Under the base plate of a bottle press lie two long supports, front and rear, which hold it 30 mm above the deck. We need 24 a year.

What it meets, measured from the middle of its length:
- Base plate above: 400 mm long. M6 screws come down through it at ±113 mm and go on into threads in the deck.
- End plates close the space at both ends, 400 mm apart. Each is held on the support's centre line by one M8 screw.
- The rear support's outer face must leave no hollow for splinters.

Load: in each test a bottle presses down on the plate's middle with 754 N, while columns at ±154 mm pull up with 377 N each. Reckon that the two supports take all of that bending, 29 N m each. Surroundings are dry, with broken glass about.

Stock slotted profile, 30 × 30 mm, already has the height and a core hole ready for M8, so the saw does most of the work. The piece is cut to 400 mm, drilled through at ±113 with 6.6 mm and tapped M8, 18 mm deep, in both ends.

Bending is light. The section's modulus is about 2,500 mm³ after slots and voids, so 29 N m gives some 12 MPa at mid-length, far below what 6063-T6 bears. The screw holes run through the middle of the slots, where little metal is lost, and the moment there is only 8 N m.

The long M6 screws clamp plate, profile and deck together, so the support needs no threads of its own for them. Its open slots would collect splinters; the 6.2 mm slot is a standard size for which cover strip is sold.

CAD program (CadQuery, mm):

```python
"""Bearer."""

import cadquery as cq

CLEAR = {3: 3.4, 4: 4.5, 5: 5.5, 6: 6.6, 8: 9}
PROFILE, PROFILE_R, SLOT_W, SLOT_LIP, SLOT_DEEP, SLOT_ROOM, PROFILE_CORE, PROFILE_VOID = 30, 2, 6.2, 3, 9.2, 15, 6.8, 3.5
RAIL_TAP = 18
BASE_L = 400
BEARER_SCREW = 113


def pair(half, centre=(0, 0)):
    return [(centre[0] - half, centre[1]), (centre[0] + half, centre[1])]


def profile(length):
    half, room, floor = PROFILE / 2, SLOT_ROOM / 2, PROFILE / 2 - SLOT_DEEP
    flank = [(half, SLOT_W / 2), (half - SLOT_LIP, SLOT_W / 2), (half - SLOT_LIP, room), (room + 1.4, room), (floor, floor - 1.4)]
    slot = (
        cq.Workplane("YZ")
        .polyline(flank + [(x, -y) for x, y in flank[::-1]])
        .close()
        .extrude(length / 2, both=True)
    )
    bores = (
        cq.Workplane("YZ")
        .circle(PROFILE_CORE / 2)
        .rarray(half + room, half + room, 2, 2)
        .circle(PROFILE_VOID / 2)
        .extrude(length / 2, both=True)
    )
    body = cq.Workplane("XY").box(length, PROFILE, PROFILE).edges("|X").fillet(PROFILE_R)
    for i in range(4):
        body = body.cut(slot.rotate((0, 0, 0), (1, 0, 0), 90 * i))
    return body.cut(bores)


bearer = (
    profile(BASE_L)
    .copyWorkplane(cq.Workplane("XY", origin=(0, 0, PROFILE / 2)))
    .pushPoints(pair(BEARER_SCREW / 2 * 2))
    .hole(CLEAR[6])
    .faces("<X")
    .workplane(origin=(-BASE_L / 2, 0, 0))
    .hole(8, RAIL_TAP)
    .faces(">X")
    .workplane(origin=(BASE_L / 2, 0, 0))
    .hole(8, RAIL_TAP)
)

result = bearer
```
